A 1.1 kg current transformer can be bolted to a panel by two of these, 40,000 a year. The part is pushed by hand press into a slot in the plastic housing's face, 13.4 mm wide, 1.8 high at the mouth and 1.6 at its floor, 10.5 deep, with its centre 2.1 mm above the panel. Outside, it has to lie flat on the panel under an M5 bolt with a 10 mm washer, and may reach 23 mm from the face. A 150 N tug on a lead, 146 mm above the panel, tips the unit over its far edge, 38 mm away, and lifts this part at the slot's mouth with about 580 N. It must not drop out in transport.

The slot leaves room for strip of about 1.5 mm, so strength has to come from the material: S355 steel, 1.52 thick, stamped and zinc plated. The tongue is 10 mm long and 13.1 wide. Two barbs on each edge reach 13.8 mm across and bite into the 13.4 slot, so no fastener is needed.

A crank lowers the strip by 1.34 mm to the panel. The tug is too much for it: 580 N, 6 mm from the washer's edge, is up to 690 MPa, so the leads must be tied down. The inner bend radius of 2.3 mm is well over one thickness.

The toe is flat from 5.3 mm out to its end at 18. The bolt stands 11 mm out, so its washer lies wholly on the flat. The bolt slot is 6 mm wide and open at one side, so one foot can slide under a loosened bolt before the other is bolted.

CAD program (build123d, mm):

```python
"""Foot. The tongue lies toward +y from the case's face; the cranked toe lies on the panel."""

from math import cos, radians, sin
from build123d import *

FOOT_Y = 2.1
FOOT_SLOT = (13.4, 1.8)
TONGUE = 10
SLIP = 0.3
STRIP, FOOT_OUT, FOOT_CORNER, BOLT_SLOT, BOLT_OUT = 1.52, 18, 1, 6, 11
FOOT_WIDE = FOOT_SLOT[0] - SLIP
TEETH, TOOTH_LONG, BITE = (3.5, 6.5), 2, 0.2  # barbs on the tongue's edges, which bite into the slot
CRANK_AT, CRANK_ANGLE, CRANK_R = 0.5, 20, 2.3
CRANK_SLOPE = (FOOT_Y - STRIP / 2 - (2 * CRANK_R + STRIP) * (1 - cos(radians(CRANK_ANGLE)))) / sin(radians(CRANK_ANGLE))


def patch(x0, x1, y0, y1, mode=Mode.ADD):
    """A rectangle between its edges, in the open sketch."""
    Polygon((x0, y0), (x1, y0), (x1, y1), (x0, y1), align=None, mode=mode)


def barb(edge, slot, y):
    """A barb on a right edge, which bites into the wall of a slot so wide; it goes in toward +y."""
    return [(edge, y), (slot / 2 + BITE, y + BITE), (edge, y + TOOTH_LONG)]


with BuildPart() as p:
    with BuildSketch(Plane.YZ):
        with BuildLine():
            tongue = Line((TONGUE, FOOT_Y), (-CRANK_AT, FOOT_Y))
            down = JernArc(tongue @ 1, tongue % 1, CRANK_R + STRIP / 2, CRANK_ANGLE)
            ramp = Line(down @ 1, down @ 1 + (down % 1) * CRANK_SLOPE)
            level = JernArc(ramp @ 1, ramp % 1, CRANK_R + STRIP / 2, -CRANK_ANGLE)
            Line(level @ 1, (-FOOT_OUT, STRIP / 2))
            offset(amount=STRIP / 2)
        make_face()
    extrude(amount=FOOT_WIDE, both=True)
    with BuildSketch() as plan:
        patch(-FOOT_WIDE / 2, FOOT_WIDE / 2, -FOOT_OUT, TONGUE)
        with Locations((FOOT_WIDE / 2, -BOLT_OUT)):
            SlotCenterToCenter(FOOT_WIDE, BOLT_SLOT, mode=Mode.SUBTRACT)
        fillet([v for v in plan.vertices() if abs(v.X) > 1], FOOT_CORNER)
        for y in TEETH:
            tooth = barb(FOOT_WIDE / 2, FOOT_SLOT[0], y)
            Polygon(*tooth, *[(-u, v) for u, v in tooth[::-1]], align=None)
    extrude(amount=2 * FOOT_Y, mode=Mode.INTERSECT)

result = p.part
```
